In a drone's camera gimbal an arm leads from the pan joint back and down to the roll joint, with a bundle of leads hidden inside. Both joints carry hubs with hollow spigots, 6.8 by 16.8 mm and 13 mm long, the long side across the aircraft. Measure from the centre of the first hub's shoulder: the arm leaves it level, and meets the second shoulder 71.3 mm further back and 70.5 mm lower, sloping down there at 60 degrees. Each spigot has an M2.5 thread in the narrow side that faces the aircraft's left, 7 mm from its shoulder, to back up the bond. About 1.1 kg hangs on the arm, with its weight up to 91 mm from the arm's middle line, and jolts reach 3 g. It must not flex enough to blur the picture. A hundred are built each year.

A closed tube hides the leads and resists twisting far better than an open bracket of the same weight. I take aluminium 6063 box tube, 20 by 10 mm with 1.5 mm walls; its 17 by 7 mm inside leaves 0.1 mm of glue round each spigot.

One 60 degree bend joins the two directions. On a 30 mm middle radius it begins 13.3 mm from the first end, just beyond the 13 mm spigot, so a larger radius would run into the joint. The second leg stays straight for 64 mm. The bend stretches the outer wall by 5/30, or 17%, which would crack the tube in its hard T6 temper, so it is bent in T4 and aged to T6 afterwards.

A jolt gives 1.1 × 9.81 × 3 × 0.091 = 2.9 N m, only about 13 MPa in this section, so the size serves stiffness. One 2.9 mm hole at each end, on the same side, takes the screw that secures the bond.

The model, in CadQuery:

```python
"""Pan arm, drawn with x back, y left and z down from the centre of the pan joint's lower face; the first hub's shoulder has its centre at (20, 0, 5)."""

import math
import cadquery as cq

M25_CLEAR = 2.9
ARM_Z = 378
DECK_T, PLATE_T = 1.5, 2  # the two centre plates; all others
DECK_GAP = 22
LOW_Z = ARM_Z - DECK_GAP / 2
BELLY_Z = LOW_Z - DECK_T
BAY_H = 84.5
BAY_Z = BELLY_Z - BAY_H
TRAY_Z = BAY_Z - PLATE_T
PAN_X, TILT_X, GIMBAL_Z = -9, 6, 114  # the camera hangs ahead of the pan axis, against the weight of the roll joint
HANGER_GAP = 6
DAMPER_H = 12
UPPER_Z = TRAY_Z - HANGER_GAP - PLATE_T
LOWER_Z = UPPER_Z - DAMPER_H - PLATE_T
PAN_COLLAR_H = 5
JOINT_L = 40
PAN_TOP_Z = LOWER_Z - PAN_COLLAR_H
ROLL_BACK = -102
BOX_W, BOX_T, BOX_WALL, BOX_CORNER, BOX_BEND_R, BOX_BEND = 20, 10, 1.5, 2, 30, 60
SLANT = 90 - BOX_BEND  # of the second hub's spigot, from its joint's face
HUB_NECK = 20
BOX_SCREW_AT = 7


def polar(r, angle):
    return r * math.cos(math.radians(angle)), r * math.sin(math.radians(angle))


PAN_SPAN = (PAN_X - TILT_X - ROLL_BACK, PAN_TOP_Z - JOINT_L - GIMBAL_Z)


def arm_line(span):
    """Start, knee and end of a tube's middle line, as (x, z)."""
    c, s = polar(BOX_T / 2, SLANT)
    start = (HUB_NECK, BOX_T / 2)
    end = (span[0] + c, span[1] - HUB_NECK - s)
    knee = (end[0] - (end[1] - start[1]) / math.tan(math.radians(BOX_BEND)), start[1])
    return start, knee, end


span = PAN_SPAN
start, knee, end = arm_line(span)

bend_l = BOX_BEND_R * math.tan(math.radians(BOX_BEND / 2))  # from the knee to each end of the bend
bend_x, bend_z = polar(bend_l, BOX_BEND)
path = (
    cq.Workplane("XZ")
    .moveTo(*start)
    .lineTo(knee[0] - bend_l, knee[1])
    .tangentArcPoint((knee[0] + bend_x, knee[1] + bend_z), relative=False)
    .lineTo(*end)
)

bore = (
    cq.Sketch()
    .rect(BOX_W - 2 * BOX_WALL, BOX_T - 2 * BOX_WALL)
    .vertices()
    .fillet(BOX_CORNER - BOX_WALL)
    .reset()
)
section = cq.Sketch().rect(BOX_W, BOX_T).vertices().fillet(BOX_CORNER).reset().face(bore, mode="s")

arm = cq.Workplane("YZ", origin=(start[0], 0, start[1])).placeSketch(section).sweep(path)

# The screws through the tube's narrow side into the hubs' spigots
screw_x, screw_z = polar(BOX_SCREW_AT, BOX_BEND)
screws = (
    cq.Workplane("XZ", origin=(0, BOX_W / 2, 0))
    .pushPoints([(start[0] + BOX_SCREW_AT, start[1]), (end[0] - screw_x, end[1] - screw_z)])
    .circle(M25_CLEAR / 2)
    .extrude(2 * BOX_WALL)
)

result = arm.cut(screws)
```
